Background: this plate carries the front steered wheel of a pallet carrier. Sizes in mm from the steering axis, x right, y rearward, z up from the frame's lugs.

Requirements:
- Lugs with M12 threads at (-187, -67), (142, -65), (-95, 123). The welded frame may be warped.
- Below: slewing ring, 249 outside, top at z 2, eight M8 threads on 227 from 22.5°. The gear's boss, 184, turns inside this plate.
- Below: gearhead at (-160, 0), spigot 50, four M5 on 70 at 45°; encoder at (-113, -99), spigot 13.8, three M3 on 28 from 41.25°. Both mesh with the ring's gear.
- Above: stop arm, M8 at (146, ±30). Gear, 245 across, from z 12; pinion, 85 across, from z 11.
- Cable hole 20 at (-185, -99).
- Frame opening: x -206 to 161, y ±142, corners cut from (94, -142) to (161, -75) and (161, 42) to (24, 142).
- Load: 3.6 kN upward, 1.6 kN level at the floor, z -214.
- 100 a year.

Three lugs define a plane whatever the frame does, so a plate screwed to them is not twisted when it is tightened. The most loaded lug is the one at (-95, 123). It takes 35% of the wheel load, 1.3 kN, and stands only 189 mm from the line through the other two, so the level load adds up to 1.6 x 214 / 189 = 1.8 kN. That makes 3.1 kN. An M12 screw holds that easily.

The gear runs at z 12 and the pinion at z 11. Plate of 9.53 mm leaves 1.5 mm under the pinion, and no screw head may stand up there. The screws of ring, gearhead and encoder are therefore countersunk.

I laser-cut the outline from S355, 1 mm inside the frame's opening, with a 196 mm hole that clears the gear's boss. What must be exact is milled: a recess 249.1 mm across and 2 mm deep centres the ring, and a 50.04 mm bore takes the gearhead. Both are cut in one set-up, because their distance of 160 mm sets the play of the gears. Drilling and tapping follow. The plate is blackened, since paint would spoil the seats.

CAD program (CadQuery, mm):

```python
"""Drive plate. The origin is the middle of the carrier, level with the tops of the lugs; the steering axis stands at DRIVE_AT."""

import math
import cadquery as cq

PLATE_10 = 9.53
CHAMFER = 0.5
CABLE_HOLE = 20
DRIVE_AT = (225, -275)
RING_SPLIT = 194
RING_OD = 249
RING_SEAT, GEARHEAD_SEAT = (RING_OD + 0.1, 2), 50.04  # recess and bore, milled in one set-up
OUTER_PCD = 227
MODULE = 2.5
GEAR_TEETH = 96
PINION_TEETH = 32
ENCODER_TEETH = 24
PINION_R, ENCODER_R = MODULE * (GEAR_TEETH + PINION_TEETH) / 2, MODULE * (GEAR_TEETH + ENCODER_TEETH) / 2
ENCODER_ANGLE = 180 + 11 * 360 / GEAR_TEETH
ARM_R, ARM_BOLT_Y = 146, 30
SERVO_PCD = 70
ROCKER_Y = (134, 416)
ROCKER_SIDE = [(249, ROCKER_Y[0]), (385, 233), (385, 350), (319, ROCKER_Y[1])]
DRIVE_PLATE_X = 20
DRIVE_LUGS_AT = [(38, -342), (367, -340), (130, -152)]
ENCODER_PILOT = 14
ENCODER_PCD = 28
ENCODER_CABLE = (-185, -99)
CLEAR = {3: 3.4, 5: 5.5, 8: 9, 12: 13.5}


def polar(r, angle):
    return r * math.cos(math.radians(angle)), r * math.sin(math.radians(angle))


def from_drive(x, y):
    return DRIVE_AT[0] + x, DRIVE_AT[1] + y


def sunk(m):
    """Hole diameter, countersink diameter and countersink angle for a screw."""
    return CLEAR[m], round(2.24 * m + 0.05, 1), 90


PINION_AT = from_drive(-PINION_R, 0)
ENCODER_AT = from_drive(*polar(ENCODER_R, ENCODER_ANGLE))


def drive_plate_outline():
    return [(x, -y) for x, y in [*ROCKER_SIDE[::-1], *[(DRIVE_PLATE_X, y) for y in ROCKER_Y]]]


def make_drive_plate():
    """It carries the front drive on three points, so the welded frame cannot warp its milled seat."""
    plate = cq.Workplane("XY").polyline(drive_plate_outline()).close().extrude(PLATE_10).edges("|Z").fillet(10)

    # The bore for the gearhead, with its lead-in
    plate = plate.faces(">Z").workplane(origin=(*PINION_AT, 0)).hole(GEARHEAD_SEAT)
    plate = plate.edges(cq.selectors.NearestToPointSelector((*PINION_AT, 0))).chamfer(CHAMFER)

    # The recess that seats and centres the slewing ring
    plate = plate.faces("<Z").workplane(origin=(*DRIVE_AT, 0)).cboreHole(RING_SPLIT + 2, *RING_SEAT)

    # Holes about the steering axis. Threads are plain, at the major diameter.
    plate = (
        plate.faces(">Z").workplane(origin=(*DRIVE_AT, 0), centerOption="ProjectedOrigin").tag("drive")
        .polarArray(OUTER_PCD / 2, 22.5, 360, 8).cskHole(*sunk(8))
        .workplaneFromTagged("drive").pushPoints([(ARM_R, -ARM_BOLT_Y), (ARM_R, ARM_BOLT_Y)]).hole(8)
        .workplaneFromTagged("drive").pushPoints([ENCODER_CABLE]).hole(CABLE_HOLE)
    )

    # Gearhead screws
    plate = (
        plate.faces(">Z").workplane(origin=(*PINION_AT, 0))
        .polarArray(SERVO_PCD / 2, 45, 360, 4).cskHole(*sunk(5))
    )

    # Encoder pilot and screws
    plate = plate.faces(">Z").workplane(origin=(*ENCODER_AT, 0)).hole(ENCODER_PILOT)
    plate = (
        plate.faces(">Z").workplane(origin=(*ENCODER_AT, 0))
        .polarArray(ENCODER_PCD / 2, ENCODER_ANGLE - 180, 360, 3).cskHole(*sunk(3))
    )

    # Lugs
    return plate.faces(">Z").workplane(origin=(0, 0, 0)).pushPoints(DRIVE_LUGS_AT).hole(CLEAR[12])


result = make_drive_plate()
```
